Operators must see through the cabinet door whether a breaker's closing spring is spent. We want a flag, carried by the plate under the spring, that drops behind a sight glass. Measure from the plate's underside, on the spring's axis, in the spent position.

- Plate: two M6 threads, 45 and 70 mm ahead of the axis. A damper's button, 34 mm across, strikes the middle.
- Guide tube: 190 mm outside, with a window 65 mm wide in front.
- Guard pane: 115 to 119 ahead, with an upright slot 40 mm wide on the centre line.
- Flange at the tube's end: 117 mm radius, its top 18 below.
- Sight glass: centre 63 to the right and 5 below, 82 mm visible; the door is 200 ahead.

Charged, the plate stands 140 higher and nothing may show. It drops in about 0.1 s. 300 a year.

The flag rides on a fast plate, so it should be light, and it must reach round a guard. I cut it from 3 mm 5052-H32 sheet, which folds without cracking, bend it once and paint it yellow. It weighs about 70 g.

A strap 30 mm wide lies under the plate. It starts 30 mm ahead of the axis, clear of the damper's button, and takes both screws. It leaves through the tube's window and the guard's slot with 5 mm to spare on each side of the slot. At 135 mm it turns down, 13 mm in front of the pane and 15 mm clear of the flange.

From there a neck 22 mm high leads sideways to the flag, 70 x 60 mm, centred on the glass. The notch above the neck keeps the fold as narrow as the strap.

With the spring charged the flag's lower edge is 110 mm above the glass's centre. The visible part ends at 41, so the glass is empty.

The part in FreeCAD (millimetres):

```python
"""Charge flag. Folded sheet; it drops behind the door's sight glass when the closing spring is spent."""

import math
import FreeCAD as App
import Part
from FreeCAD import Vector


def polar(radius, angle, about=(0, 0)):
    return (about[0] + radius * math.cos(math.radians(angle)), about[1] + radius * math.sin(math.radians(angle)))


def heading(start, end):
    return math.degrees(math.atan2(end[1] - start[1], end[0] - start[0]))


def shifted(point, by):
    return (point[0] + by[0], point[1] + by[1])


def grid(xs, ys):
    return [(x, y) for x in xs for y in ys]


SWING = 60
INNER_CRANK = 120
SHAFT_X, SHAFT_Z = INNER_CRANK * math.cos(math.radians(SWING / 2)), 1495
LINK_ROD_START = 71
DRIVE_ROD = 253
DOOR_AT = (70, 749)
SIGHT_AT = (257, -429)
DRIVE_Z = SHAFT_Z - DRIVE_ROD - 2 * LINK_ROD_START
SHAFT_SPACING = 160
CAM_AT = (SHAFT_X + SHAFT_SPACING, DRIVE_Z)
PAST_CENTRE = 6
SPRING_CRANK = 70
CHARGED_ANGLE = 90 + PAST_CENTRE
CRANK_PIN_AT = polar(SPRING_CRANK, CHARGED_ANGLE, CAM_AT)
CLOSING_ROD = 640
SPRING_PLATE_T = 20
SPRING_LUG = 45
CLOSING_PIN_AT = (CAM_AT[0], CRANK_PIN_AT[1] - math.sqrt(CLOSING_ROD**2 - (CRANK_PIN_AT[0] - CAM_AT[0]) ** 2))
CLOSING_SEAT_Z = CLOSING_PIN_AT[1] - SPRING_LUG
FLAG_WIDTH, FLAG_HEIGHT, FLAG_T, FLAG_REACH, FLAG_STRAP, FLAG_NECK, FLAG_SCREWS = 70, 60, 3, 135, 30, 22, grid((0,), (-45, -70))
CLEARANCE = {4: 4.5, 5: 5.5, 6: 6.6, 8: 9, 10: 11, 12: 13.5, 16: 17.5}  # ISO 273, medium
XZ = App.Rotation(Vector(1, 0, 0), 90)
YZ = App.Rotation(Vector(1, 1, 1), 120)


def outline(*corners, on=App.Placement()):
    """A closed face through corners (x, y), or (x, y, radius) where one is rounded."""
    spots, turns = [Vector(c[0], c[1], 0) for c in corners], []
    for k, corner in enumerate(corners):
        here = spots[k]
        if len(corner) == 2:
            turns.append([here])
            continue
        back, ahead = (spots[k - 1] - here).normalize(), (spots[(k + 1) % len(spots)] - here).normalize()
        half, radius = math.acos(back.dot(ahead)) / 2, corner[2]
        reach = radius / math.tan(half)
        turns.append([here + back * reach, here + (back + ahead).normalize() * (radius / math.sin(half) - radius), here + ahead * reach])
    edges = []
    for k, turn in enumerate(turns):
        if (turns[k - 1][-1] - turn[0]).Length > 1e-6:
            edges.append(Part.LineSegment(turns[k - 1][-1], turn[0]).toShape())
        if len(turn) == 3:
            edges.append(Part.Arc(*turn).toShape())
    return Part.Face(Part.Wire(edges)).transformed(on.toMatrix())


def folded(path, thickness, radius, on=App.Placement()):
    """The section of a sheet that is folded square along path, with its thickness to the left."""
    lefts = [polar(thickness, heading(a, b) + 90) for a, b in zip(path, path[1:])]
    near, far = [path[0]], [shifted(path[0], lefts[0])]
    for corner, before, after in zip(path[1:], lefts, lefts[1:]):
        to_left = before[0] * after[1] > before[1] * after[0]
        near.append((*corner, radius + thickness * to_left))
        far.append((*shifted(shifted(corner, before), after), radius + thickness * (not to_left)))
    return outline(*near, path[-1], shifted(path[-1], lefts[-1]), *far[::-1], on=on)


x = DOOR_AT[0] + SIGHT_AT[0] - CAM_AT[0]
z = round(DOOR_AT[1] + SIGHT_AT[1] - (CLOSING_SEAT_Z - SPRING_PLATE_T - 2 * SPRING_CRANK))
left, right, low, high = x - FLAG_WIDTH / 2, x + FLAG_WIDTH / 2, z - FLAG_HEIGHT / 2, z + FLAG_HEIGHT / 2

strap = folded(
    [(-30, 0), (-FLAG_REACH, 0), (-FLAG_REACH, low)], FLAG_T, FLAG_T, App.Placement(Vector(-FLAG_STRAP / 2, 0, 0), YZ)
).extrude(Vector(FLAG_STRAP, 0, 0))
plate = outline(
    (0, low), (right, low, 8), (right, high, 8), (left, high, 8), (left, low + FLAG_NECK, 3), (0, low + FLAG_NECK),
    on=App.Placement(Vector(0, -FLAG_REACH, 0), XZ),
).extrude(Vector(0, FLAG_T, 0))
flag = strap.fuse(plate).removeSplitter()
for screw_x, screw_y in FLAG_SCREWS:
    flag = flag.cut(Part.makeCylinder(CLEARANCE[6] / 2, FLAG_T, Vector(screw_x, screw_y, -FLAG_T)))

result = flag
Part.show(result)
```
